A cap's spigot presses on the outer ring of a 95 mm taper roller bearing at each side of a robot's elbow, and the preload depends on how deep the spigot goes. Something between the cap's flange and the housing must set that depth to suit each assembly. The flange is 158 mm across, the spigot 95 mm, and six M6 screws pass on a 136 mm circle. The spigot is 12.5 mm long, while the bearing ring nominally lies 12 mm below the housing's face. The makers build 300 robots a year and need two of these in each.

Casting, bearings and spacers each add their own error, so the depth is measured at assembly and a ring of the right thickness is picked. The nominal gap is 12.5 - 12 = 0.5 mm, which is the thickness drawn. The set runs from 0.3 to 0.7 mm, and a thinner ring raises the preload.

Rolled DC01 sheet comes in even thicknesses and does not creep under the screws as a soft gasket would. Laser cutting suits it, since every thickness uses the same outline and needs no tool.

The ring covers the whole flange, 158 mm across, so the cap cannot bend over an edge when it is tightened. Its 95.4 mm bore slips over the spigot with 0.2 mm all round, and six 6.6 mm holes let the screws through.

CAD program (CadQuery, mm):

```python
"""Main shim."""

import cadquery as cq

METRIC = {3: (0.5, 5.5, 2.5, 3.4, 6.5), 4: (0.7, 7, 3, 4.5, 8), 5: (0.8, 8.5, 4, 5.5, 10), 6: (1, 10, 5, 6.6, 11), 8: (1.25, 13, 6, 9, 15),
          10: (1.5, 16, 8, 11, 18), 12: (1.75, 18, 10, 13.5, 20), 16: (2, 24, 14, 17.5, 26), 20: (2.5, 30, 17, 22, 33)}
ELBOW_R = 79
ELBOW_PCD = 136
CAP_SCREWS = 6
MAIN_BEARING = (60, 95, 23, 17.5)
SHIM = 0.5  # under the flange of each cover, whose spigot presses on a cup; picked from 0.3 to 0.7, and a thinner one raises the preload

ELBOW_CAP_D = 2 * ELBOW_R
d = ELBOW_CAP_D
bore = MAIN_BEARING[1]

result = (
    cq.Workplane("XY")
    .circle(d / 2)
    .circle(bore / 2 + 0.2)
    .polarArray(ELBOW_PCD / 2, 0, 360, CAP_SCREWS)
    .circle(METRIC[6][3] / 2)
    .extrude(SHIM)
)
```
